At each corner of a 285 g quadcopter, this part must meet a flat wall before the blades do.

Datum: centre of the motor pod, with the arm running outward.

- The pod is a sphere 34.5 mm across with a 1 mm wall. Its underside has two vertical 2.4 mm holes, 9 mm outward and 9.2 mm to each side. Inside, a gear 22.1 mm across turns round the pod's vertical axis, from -10.9 to -8.8 mm.
- A pin goes down into the pod's top, 11 mm outward. Its shoulder is 3.6 mm across, and its 4.8 mm head bears on this part at +16.7 mm.
- A lamp 8.6 mm wide and 16.5 mm high faces outward and must stay visible.
- The blades sweep 90 mm round the pod's vertical axis, nowhere lower than +21 mm.
- Toward either side of the craft, 45 degrees from the arm, the part must pass 90 mm but not 113 mm.
- Bump energy: up to 0.3 J.
- Little area in the downwash. Fitted without tools.
- 400,000 a year.

A bump should bend this part, not crack it, so it is moulded in polypropylene.

Two spokes and a curved band form one thin fence, about 5 mm tall and 2.5 mm thick, but only about 2.25 mm at the middle of the leaning band. The spokes stand on edge in the downwash, and the band leans inward toward its top. A small rib along its top stiffens it. The spokes rise gently and the band turns up further; its middle lies 11 to 16 mm above the pod's centre. It stays below the blades and reaches 110 mm toward each side. That leaves 20 mm before a flat wall meets a blade. A band at 93.5 mm would leave 3.5 mm, which is too little for a 0.3 J bump. Against a wall at the craft's side, two of these parts would each have to push back with 43 N on average. A spoke 73 mm long, 1.7 mm thick and 4.2 mm tall would buckle at 26 N at most (4π²EI/L², with E = 1,400 MPa and I = 2.5 mm⁴), so the blades would strike. Over 20 mm, 7.5 N from each part is enough. The spokes are 89 mm long, and the band lets their outer ends shift sideways, so that each bears only π²EI/L²: 5 N at 1.7 mm thick, but 14 N at 2.5 mm, where I = 8 mm⁴. Up and down those ends are free, and each spoke bears only π²EI/(4L²): 7.4 N at 4.2 mm tall, but 12 N at 5 mm, where I = 28 mm⁴. How far the band bends in a bump is to be tested.

The root is a saddle, 1.3 mm thick, that fits the pod's sphere and has an arch round the lamp. It is pushed on along the arm. Two ramped 2.2 mm pegs ride down the pod's flank and spring up through the holes, 0.7 mm clear of the gear, and the pin then holds the top.

One slide along the arm forms the saddle's hollow and the arch.

The model, in CadQuery:

```python
"""Guard. Origin: the pod's centre, with X outward along the arm.

SEAM is the height of that centre from the ground. GUARD_PEG_TOP, PLUG_SEAT and the floor of GUARD_DIMPLE are heights from the ground too.
"""

import math
import cadquery as cq

SEAM = 68
POD_R = 17.25
SADDLE, SADDLE_HALF, SADDLE_SLOT, SADDLE_ARCH = 1.3, 7.2, 4.7, 9.5
GUARD_PEG, GUARD_PEG_D, GUARD_PEG_TOP = (9, 9.2), 2.2, 60
GUARD_DIMPLE, GUARD_RIDGE = (1.2, 56.6), (1.4, 0.9)  # across and the height of its floor; wide and proud
PLUG_S = 11
PLUG_SEAT = 84.7
PLUG_SHOULDER = (3.6, 1.9)
SPOKE_ROOT, GUARD_THICK, GUARD_RISE, GUARD_KNEE = (16.2, 6.5), 2.5, 2.5, 87
GUARD_EDGES = [(-2.8, 121, 86, 58.3, 7.5, 16), (2.2, 116.4, 95, 56.9, 7, 19)]


def slope(degrees):
    return math.tan(math.radians(degrees))


def both(*spots):
    """Each spot and its mirror image across the arm."""
    return [(s, hand * t) for s, t in spots for hand in (1, -1)]


def post(spots, foot, tip, d, draft=0.6):
    """Round posts or holes, d across at the height tip and growing by the draft toward the height foot."""
    high, r = abs(tip - foot), d / 2
    wide = r + high * slope(draft)
    cone = cq.Solid.makeCone(*((wide, r) if tip > foot else (r, wide)), high)
    return cq.Workplane("XY", origin=(0, 0, min(foot, tip))).pushPoints(spots).eachpoint(lambda loc: cone.moved(loc))


def ball(r, s=0.0):
    """A sphere on an arm's line."""
    return cq.Workplane("XY").sphere(r).rotate((0, 0, 0), (0, 0, 1), 180).translate((s, 0, 0))


def guard_line(edge, inset=0.0):
    """Spokes and band in the plan, at their lower or upper edge: closed across the spokes' roots, and parted at the knee."""
    high, reach, radius, span, corner, _ = edge
    hub = cq.Vector(reach - radius, 0)
    root = cq.Vector(SPOKE_ROOT[0], SPOKE_ROOT[1] + GUARD_THICK / 2 - (high > 0) * 0.5)
    centre = hub + cq.Vector(math.sqrt((radius - corner) ** 2 - (span - corner) ** 2), span - corner)
    ray = centre - root
    turn = math.atan2(ray.y, ray.x) + math.asin(corner / ray.Length)
    out, r = cq.Vector(-math.sin(turn), math.cos(turn)), corner - inset
    a = root - cq.Vector(0, inset / math.cos(turn))
    b = centre + out * r
    c = centre + (centre - hub).normalized() * r
    m = centre + (b + c - centre * 2).normalized() * r
    knee = a + (b - a) * ((GUARD_KNEE - a.x) / (b.x - a.x))
    spokes = cq.Workplane("XY").polyline([(a.x, a.y), (a.x, -a.y), (knee.x, -knee.y), (knee.x, knee.y)]).close()
    band = (
        cq.Workplane("XY")
        .moveTo(knee.x, knee.y)
        .lineTo(knee.x, -knee.y)
        .lineTo(b.x, -b.y)
        .threePointArc((m.x, -m.y), (c.x, -c.y))
        .threePointArc((reach - inset, 0), (c.x, c.y))
        .threePointArc((m.x, m.y), (b.x, b.y))
        .close()
    )
    return spokes, band


def swept_up(edge, inset):
    """The guard's plan at one of its edges, in parts: level along the spokes, and turned up beyond the knee."""
    spokes, band = guard_line(edge, inset)
    band = band.rotate((GUARD_KNEE, 0, 0), (GUARD_KNEE, -1, 0), edge[-1])
    return [part.translate((0, 0, edge[0])).val() for part in (spokes, band)]


def guard_fence(inset):
    """The solid that spokes and band enclose, less inset."""
    lower, upper = (swept_up(edge, inset) for edge in GUARD_EDGES)
    spokes, band = (cq.Solid.makeLoft([a, b], True) for a, b in zip(lower, upper))
    return cq.Workplane(obj=spokes).union(cq.Workplane(obj=band))


top, peg_s, peg_top, flank = GUARD_EDGES[1], GUARD_PEG[0], GUARD_PEG_TOP - SEAM, SADDLE_HALF - 0.35

fence = guard_fence(0).cut(guard_fence(GUARD_THICK))
# A rib along the top of each spoke and of the band
for outer, inner in zip(swept_up(top, GUARD_THICK / 2), swept_up(top, GUARD_THICK + 0.7)):
    rib, core = (cq.Solid.extrudeLinear(wire, [], cq.Vector(0, 0, -0.85)) for wire in (outer, inner))
    fence = fence.union(cq.Workplane(obj=rib).cut(cq.Workplane(obj=core)))
fence = fence.rotate((SPOKE_ROOT[0], 0, 0), (SPOKE_ROOT[0], 1, 0), -GUARD_RISE)

ramp = (
    cq.Workplane("XZ")
    .polyline([(peg_s + 0.2, peg_top), (peg_s - 1.8, peg_top), (peg_s - 1.8, peg_top - 2.4)])
    .close()
    .extrude(POD_R, both=True)
)
pegs = (
    cq.Workplane("XY", origin=(0, 0, -12.9))
    .pushPoints(both(GUARD_PEG))
    .circle(GUARD_PEG_D / 2)
    .extrude(peg_top + 12.9)
    .cut(ramp)
)

(s0, t0), (s1, t1) = (20, 6.3), (peg_s + 2.4, GUARD_PEG[1] - 0.3)
ridges = (
    cq.Workplane("XY", origin=(0, 0, -0.5))
    .center((s0 + s1) / 2, (t0 + t1) / 2)
    .slot2D(math.hypot(s1 - s0, t1 - t0) + GUARD_RIDGE[0], GUARD_RIDGE[0], math.degrees(math.atan((t1 - t0) / (s1 - s0))))
    .extrude(-19.5, taper=0.6)
    .mirror("XZ", union=True)
    .intersect(ball(POD_R + SADDLE, GUARD_RIDGE[1]))
)

hood = (
    cq.Sketch()
    .polygon([(20, -flank), (20, flank), (PLUG_S + 1, flank), *both((PLUG_S - 2.9, 2.2)), (PLUG_S + 1, -flank), (20, -flank)])
    .vertices("not >X")
    .fillet(2.5)
)
leg = (
    cq.Sketch()
    .polygon([(20, SADDLE_SLOT + 0.2), (20, 10.6), (peg_s - 1.9, 10.9), (peg_s - 1.9, 7.5), (14.4, SADDLE_SLOT + 1.1), (20, SADDLE_SLOT + 0.2)])
    .vertices("<X")
    .fillet(1.7)
)
legs = cq.Workplane("XY", origin=(0, 0, -20)).placeSketch(leg).extrude(20, taper=-0.8).mirror("XZ", union=True)
arch = cq.Workplane("YZ").slot2D(2 * SADDLE_ARCH, 2 * SADDLE_SLOT, 90).extrude(22)

saddle = (
    cq.Workplane("XY", origin=(0, 0, 20))
    .placeSketch(hood)
    .extrude(-20.5, taper=-0.8)
    .union(legs)
    .intersect(ball(POD_R + 0.05 + SADDLE))
    .union(ridges)
    .union(fence)
    .union(post([(PLUG_S, 0)], 10, PLUG_SEAT - SEAM, PLUG_SHOULDER[0] + 2.1))
    .cut(ball(POD_R + 0.05))
    .cut(arch)
    # Pushed on along the arm, the saddle's legs ride down the pod's flank on their pegs' ramps, until the pegs spring up behind its wall
    .union(pegs)
    .cut(post(both(GUARD_PEG), -20, GUARD_DIMPLE[1] - SEAM, GUARD_DIMPLE[0]))
    .cut(post([(PLUG_S, 0)], 20, 8, PLUG_SHOULDER[0] + 0.05))
)

result = saddle
```
